A pump's delivery pipe, G1, screws into this part from above. It stands on a flat seat on the casing, over a 34 mm hole in 2 mm stainless sheet; the seat is free for 21 mm round the hole's centre, and 1 mm below the sheet's inner face the edge of a fixed plate crosses the hole. The joint must hold clean water at 8 bar and up to 80 °C, and 20,000 pieces are needed a year.

At 8 bar a closed pipe pulls on the thread with π/4 × 33.25² × 0.8 = 0.7 kN, which is little. Tightness and a sound joint to the thin casing matter more. The part is turned from 304, so that it can be welded to the sheet.

A spigot of 33.8 mm centres it in the hole. The spigot is 2 mm long, flush with the sheet's inner face, so it stays clear of the plate below. The body is 39.5 across, which keeps its foot inside the flat and leaves 3.1 mm of wall outside the thread.

The socket stands 29 mm high and is threaded for the upper 22. The lowest 7 mm stay plain, which keeps the thread away from the weld's heat. The bore is 30.5, and at 100 l/min the water passes it at 2.3 m/s.

The model, in CadQuery:

```python
"""Outlet socket."""

import cadquery as cq

G_OUTLET = 33.25
SHEET = 2  # the casing's thickness, and so the spigot's length
OUTLET_D, OUTLET_BORE, OUTLET_THREAD, OUTLET_SPIGOT, OUTLET_L = 39.5, 30.5, 22, 34, 29
EDGE = 0.5

r, spigot = OUTLET_D / 2, OUTLET_SPIGOT / 2 - 0.1
socket = (
    cq.Workplane("XY")
    .circle(r)
    .extrude(OUTLET_L)
    .edges(">Z")
    .chamfer(EDGE)
    .faces("<Z")
    .workplane()
    .circle(spigot)
    .extrude(SHEET)
)

# A pipe thread from the top, with a countersunk mouth.
socket = (
    socket.faces(">Z")
    .workplane()
    .cboreHole(OUTLET_BORE, G_OUTLET, OUTLET_THREAD)
    .faces(">Z")
    .edges(cq.selectors.RadiusNthSelector(0))
    .chamfer(EDGE / 2)
)

result = socket
```
